At the foot of a robot's hollow turning shaft, something must pull two ball bearings and their spacer tight against the shaft's upper shoulder.

Neighbours, with z = 0 at the lower bearing's lower face and z up:
- The shaft is 25 mm across with a 14 mm bore. It ends at z = 0.3 and has three M3 threads on a 19.5 mm circle.
- The bearing's inner ring reaches from 25 to 32 mm diameter; only this ring may be touched.
- A fixed retainer with a 41 mm bore surrounds the place down to z = −5.
- A 14 mm plastic sleeve with leads comes down through the shaft and out below it.

The clamping force is about 3 kN and must last without retightening. Twelve are needed a year.

A plain ring does this. It bears on the bearing and not on the shaft, because the shaft stops 0.3 mm short. Its 31 mm outside covers most of the inner ring's face, stays off the outer ring and leaves 5 mm to the fixed retainer. The 14 mm bore continues the shaft's, so the leads' sleeve meets no step.

Three 3.4 mm holes on the 19.5 mm circle take the screws. Thickness follows from bending. Nothing holds the ring inside the screw circle, so its own cross-section carries the moment, and is weakest through a screw hole, where 8.5 − 3.4 = 5.1 mm of width remains. Each third of the ring, from screw to screw, takes 1 kN from the bearing, spread along a 28 mm circle. The middle of that load lies 11.6 mm from the axis and the line between the two screws 4.9 mm, a lever of 6.7 mm. The sections at the two screws share this moment: 6,700 / (2 × sin 60°) = 3,870 N mm each. At 6 mm that gives 3,870 / (5.1 × 6² / 6) = 126 MPa, under the 190 MPa or so at which annealed stainless 303 yields. At 3 mm it would be 506 MPa, far beyond it.

It is turned from bar, both faces parallel, and drilled in a jig.

The part in CadQuery (millimetres):

```python
"""Shaft clamp."""

from math import cos, radians, sin
import cadquery as cq


def ring_of(diameter, count, start=0.0, centre=(0, 0)):
    turns = [radians(start + 360 * k / count) for k in range(count)]
    return [(centre[0] + diameter / 2 * cos(t), centre[1] + diameter / 2 * sin(t)) for t in turns]


CLEAR = {2.5: 2.9, 3: 3.4, 4: 4.5, 5: 5.5, 6: 6.6, 8: 9}
LEAD_IN = 0.4
SHAFT_END_SCREWS = ring_of(19.5, 3, 90)


def make_shaft_clamp():
    return (
        cq.Workplane("XY")
        .circle(31 / 2)
        .circle(14 / 2)
        .extrude(-6)
        .edges("%CIRCLE")
        .chamfer(LEAD_IN)
        .faces(">Z")
        .workplane(origin=(0, 0, 0))
        .pushPoints(SHAFT_END_SCREWS)
        .hole(CLEAR[3])
    )


result = make_shaft_clamp()
```
